- Joins the two halves of a drone's cargo box from inside, and carries the eyes for the parcel's strap.
- Datum: the plane where the halves meet, and the box's mouth, z = 0.
- Inside at the joint: 544 mm long, 311 mm deep, lower corners of 39 mm radius. From the joint the walls draw in by 3 degrees to either side. They are ASA, 1 mm thick.
- A flat rim closes the box's edge at the mouth.
- Two strap eyes are glued on top of this part where it crosses the floor, 150 mm either side of the middle. Their bases are 60 mm long and 16 mm wide.
- Parcel: 5 kg, so 50 N. The box is often handled and may get wet.
- 50 a year.

The halves meet edge to edge with only 1 mm of wall, so the joint needs a lap behind it. A long narrow strip does this with little weight. I cut it by laser from 1.5 mm ABS and bend it hot over a form into a U. ABS can be solvent-cemented to ASA.

It is 16 mm wide, 8 mm on each half, which also matches the eyes' bases. The walls draw in by 8 x tan 3° = 0.42 mm over that width. I set the strip 0.5 mm inside the wall at the joint, so that its edges just clear the slope and cement fills the gap. It must be a bodied cement, thickened with dissolved ABS, as thin solvent doesn't bridge 0.5 mm.

The outer bend radius is 38.5 mm, to follow the corners. The legs end 2 mm below the mouth, clear of the rim.

About 1,125 mm of length gives 9,000 mm² of bond on each half. The parcel's 50 N is nothing to that.

The part in build123d (millimetres):

```python
"""Box strip. Laps the seam between the halves from inside

Drawn lying on its side: y points up, with the box's mouth at y = 0, and the halves meet at z = 0.
"""

import math
from build123d import *

SHELF_T = 1.5
BOX_L = 546
BOX_H = 312
BOX_R = 40
BOX_WALL = 1
BOX_STRIP = 16
STRIP_INSET = BOX_WALL + 0.5
STRIP_TOP = -2


def rounded(corners):
    """A face through corners (x, y) or (x, y, radius)."""
    spots, edges, ends = [Vector(*c[:2]) for c in corners], [], []
    for k, (corner, p) in enumerate(zip(corners, spots)):
        a, b = (spots[k - 1] - p).normalized(), (spots[(k + 1) % len(spots)] - p).normalized()
        r, half = corner[2] if len(corner) > 2 else 0, math.acos(a.dot(b)) / 2
        ends.append((p + a * (r / math.tan(half)), p + b * (r / math.tan(half))))
        if r:
            edges.append(Edge.make_three_point_arc(ends[-1][0], p + (a + b).normalized() * (r / math.sin(half) - r), ends[-1][1]))
    edges += [Edge.make_line(ends[k - 1][1], ends[k][0]) for k in range(len(ends))]
    face = Face(Wire(edges))
    return face if face.normal_at().Z > 0 else -face


def symmetric(half):
    return rounded([*half, *((-c[0], *c[1:]) for c in reversed(half))])


with BuildPart() as strip:
    with BuildSketch():
        for inset, mode in ((STRIP_INSET, Mode.ADD), (STRIP_INSET + SHELF_T, Mode.SUBTRACT)):
            add(symmetric([(BOX_L / 2 - inset, inset - BOX_H, BOX_R - inset), (BOX_L / 2 - inset, STRIP_TOP)]), mode=mode)
    extrude(amount=BOX_STRIP / 2, both=True)

result = strip.part
```
